This closes the front end of one of two lids that meet at the middle of an outdoor drone dock.

Datum, in mm: x from the dock's middle, z up from the lid's rim, depth behind the front plane.

- The lid's skin is 2 mm aluminium and ends at depth 2. Its outer face runs from z 192 at the middle to 186 at x 297, then 152 at x 380, then straight down. At the seam it turns down in a flange of its own at x 2. Its front corner is notched there, to x 7 and depth 11.2, to make room for this part's flange.
- The other lid has an upright gutter at the seam. It starts at x -6, its floor is at depth 20, and its lip flares from x 4 to x 11. Rain must be led into it without contact.
- A lamp 41 × 5 stands upright at x 349, z 104, with M2.5 screws 63 apart in height and 12 across.
- Wind: 30 N. Hands touch the edges.
- 100 a year.

The skin it closes is 2 mm aluminium, so I use the same 5052 sheet: it welds to the skin without trouble and keeps the lid light. Laser and brake suit 100 a year.

The blank follows the skin's outer outline and covers its cut ends, so the corner can be welded all round and made watertight. At the seam the sheet turns inward in a flange at x 2, reaching 11 mm behind the front plane. Its edge points into the gutter and stops 9 mm short of the floor, with 8 mm to the gutter's side. Water drips off it into the channel. The flange also stiffens the free edge. Beside it, the skin's notch leaves a hole of 3 × 9 mm in the roof; this must be filled with weld too, or rain gets in.

The lamp gets a 42 × 6 mm slot and four 2.9 mm holes. Cut edges are broken by 0.3 mm on both faces; the sheet is too large to tumble, so this is brushed by hand.

CAD program (CadQuery, mm):

```python
"""Right front wall. The front plane is y = -390, and depth runs toward +y."""

import math
import cadquery as cq

ALU = 2
EDGE_BREAK = 0.3  # brushed by hand on the sheets that a hand meets and the tumbler cannot take
CLEAR = {2.5: 2.9, 3: 3.4, 4: 4.5, 5: 5.5}  # clearance holes
HALF_W, HALF_D = 380, 390
BILGE_X = 297
LID_H = 192
EAVE_Z = 186
SIDE_H = 152
ROOF_FALL = math.degrees(math.atan2(LID_H - EAVE_Z, BILGE_X))
EDGE_X, EDGE_FLANGE = 2, 11  # meeting edge of the right lid
LAMP_AT = (349, 104)
LAMP_SLOT = (42, 6)
LAMP_SCREWS = (63, 12)
BEND = 2 * ALU  # outer radius of the fold


def roof_z(x):
    return LID_H - x * math.tan(math.radians(ROOF_FALL))


flat = EDGE_X + 2.5 * ALU

# The wall, with the meeting edge folded on as a plain flange
wall = (
    cq.Workplane("XY")
    .moveTo(HALF_W, -HALF_D)
    .lineTo(EDGE_X + BEND, -HALF_D)
    .tangentArcPoint((EDGE_X, -HALF_D + BEND), relative=False)
    .lineTo(EDGE_X, -HALF_D + EDGE_FLANGE)
    .lineTo(EDGE_X + ALU, -HALF_D + EDGE_FLANGE)
    .lineTo(EDGE_X + ALU, -HALF_D + BEND)
    .tangentArcPoint((EDGE_X + BEND, -HALF_D + ALU), relative=False)
    .lineTo(HALF_W, -HALF_D + ALU)
    .close()
    .extrude(roof_z(flat))
)

# Slope of the roof and the bilge
above_roof = (
    cq.Workplane("XZ", origin=(0, -HALF_D + ALU, 0))
    .polyline([(flat, roof_z(flat)), (BILGE_X, EAVE_Z), (HALF_W, SIDE_H), (HALF_W, LID_H), (flat, LID_H)])
    .close()
    .extrude(ALU)
)

# Lamp window and its screw holes
lamp_window = (
    cq.Workplane("XZ", origin=(LAMP_AT[0], -HALF_D + ALU, LAMP_AT[1]))
    .slot2D(*LAMP_SLOT, 90)
    .rarray(*LAMP_SCREWS[::-1], 2, 2)
    .circle(CLEAR[2.5] / 2)
    .extrude(ALU)
)

wall = wall.cut(above_roof).cut(lamp_window)


def is_cut_edge(edge):
    """Where the sheet's two faces end; round holes, which fittings fill, are left out."""
    c = edge.Center()
    across_sheet = edge.geomType() == "LINE" and abs(edge.Length() - ALU) < 1e-4
    bend_line = c.x < flat and c.y < -HALF_D + BEND + 1 and 1 < c.z < EAVE_Z
    return not (edge.IsClosed() or across_sheet or bend_line)


result = wall.edges().filter(is_cut_edge).chamfer(EDGE_BREAK)
```
